- This is the window that a microscope looks through from below, into a polystyrene culture dish with four samples.
- It is glued under the dish's floor, concentric with a 20 mm opening. Two crossed walls, 1.5 mm wide and flush with the floor's underside, divide the opening.
- The glue needs at least 2 mm of overlap all round, after up to 0.15 mm of sideways play. It cures by ultraviolet light shone through this part.
- The floor's underside is flat out to 35 mm diameter. A locating bead will be moulded there to suit the part.
- Objectives are corrected for 0.17 mm of index 1.52 and accept 0.16 to 0.19 mm.
- Culture media above, immersion liquid below, 4 to 50 °C.
- 500,000 a year.

The objectives settle most of this. Soda-lime glass has the index of 1.52 they expect; borosilicate labware glass, at about 1.47, does not. Sheet drawn to 0.16 to 0.19 mm is used at its drawn thickness, nominally 0.17, so neither face needs grinding or polishing.

That leaves the outline. A plain disc can be laid down at any rotation and cut without corners, which would chip first. At 25 mm across it overlaps the 20 mm opening by 2.5 mm, and still by 2.35 mm when pushed fully to one side. A 24 mm disc would drop to 1.85 mm, under the limit. One disc spans all four windows and is glued to the crossed walls as well, so it needs no holes or steps.

The part in build123d (millimetres):

```python
"""Coverslip."""

from build123d import *

GLASS_D = 25
GLASS_T = 0.17  # No. 1.5 cover glass, 0.16 to 0.19

with BuildPart() as coverslip:
    with BuildSketch():
        Circle(GLASS_D / 2)
    extrude(amount=GLASS_T)

result = coverslip.part
```
